Each side of a hair straightener's hinge ends in an open disc that shows the pivot's hardware. Design the cap that closes it; it must come off again for repair, with a blade put into a notch in the disc's rim. Two per tool, 200,000 a year.

Datum: the disc's outer face and its axis. The disc is 14.4 mm in radius, and the cap may reach 14.8 mm. Inside is a recess 12.7 mm in radius and 3.6 mm deep. Its floor is 1.6 mm thick and has two opposite windows, each 5.2 mm wide and reaching from 10.1 to 12.1 mm from the axis. Behind the floor there is free room for 2 mm, outside the lower arm's cheek. This is round above the axis, 10 mm in radius, and runs on straight down below it, 10 to 10.4 mm to each side. With the arms closed the windows lie level with the axis, in front and behind; at rest the disc is turned by 11.5°, which lowers the rear one.

On one side a screw head, 5.6 mm across, stands 0.1 mm proud of the datum face. The cap carries no load beyond handling, in a damp bathroom and warm hands.

A cap that must hold without tools and still pry off calls for snap legs that release. Two legs, 5 mm wide and 1 mm thick, pass through the windows. Their barbs catch 0.4 mm behind the floor's edge, with 45° backs: these draw the cap down onto the disc, and let go when it is levered. Hold the arms closed for both. As a barb passes the floor, its leg's tip bends in by about 0.5 mm, to 10.5 mm from the axis, which clears the cheek by 0.4 mm. With the arms open, the rear leg's lower corner would come to 10.5 x cos 11.5° - 2.5 x sin 11.5° = 9.8 mm, and foul the cheek's flank by 0.3 mm.

Bending a 5.1 mm leg by 0.4 mm strains it by 1.5 x 1 x 0.4 / 5.1² = 2.3 percent. That favours polycarbonate over a stiff glass-filled plastic. It is injection moulded, with two slides for the barbs.

The cap is 29 mm across, with a bevelled rim 1.8 mm high round a centre sunk by 0.3 mm. The underside is relieved by 0.3 mm out to a radius of 8 mm, which leaves 0.2 mm over the proud screw head.

The part in CadQuery (millimetres):

```python
"""Hinge cap."""

import cadquery as cq

DISC_R = 14.5
DISC_Y = 9.8
CAP_Y = 15
CAP_T = 1.8
LEG_X = 12
LEG_W = 5
LEG_T = 1
BARB = 0.5
CATCH = DISC_Y - CAP_Y + 0.1


def across(outline, half=40):
    """A side outline (x, z) drawn out to both sides."""
    return cq.Workplane("XZ").polyline(outline).close().extrude(half, both=True)


def make_hinge_cap():
    """Face up; a bevelled bezel round a sunk centre. The barbs' 45 degree backs draw it down, and let go when it is pried."""
    cap = (
        cq.Workplane("XZ")
        .polyline([(0, 0.3), (8, 0.3), (8.5, 0), (DISC_R, 0), (DISC_R - 0.05, 0.8), (DISC_R - 1.2, CAP_T), (12, CAP_T), (11.7, CAP_T - 0.3), (0, CAP_T - 0.3)])
        .close()
        .revolve(360, (0, 0, 0), (0, 1, 0))
    )
    leg = across(
        [(-LEG_T - 0.1, -CATCH), (-LEG_T, -1.8), (-0.1, -1.8), (BARB, -BARB - 0.2), (BARB, -BARB), (0, 0), (0, -CATCH)],
        LEG_W / 2,
    ).translate((LEG_X, 0, CATCH))
    return cap.union(leg).union(leg.mirror("YZ"))


result = make_hinge_cap()
```
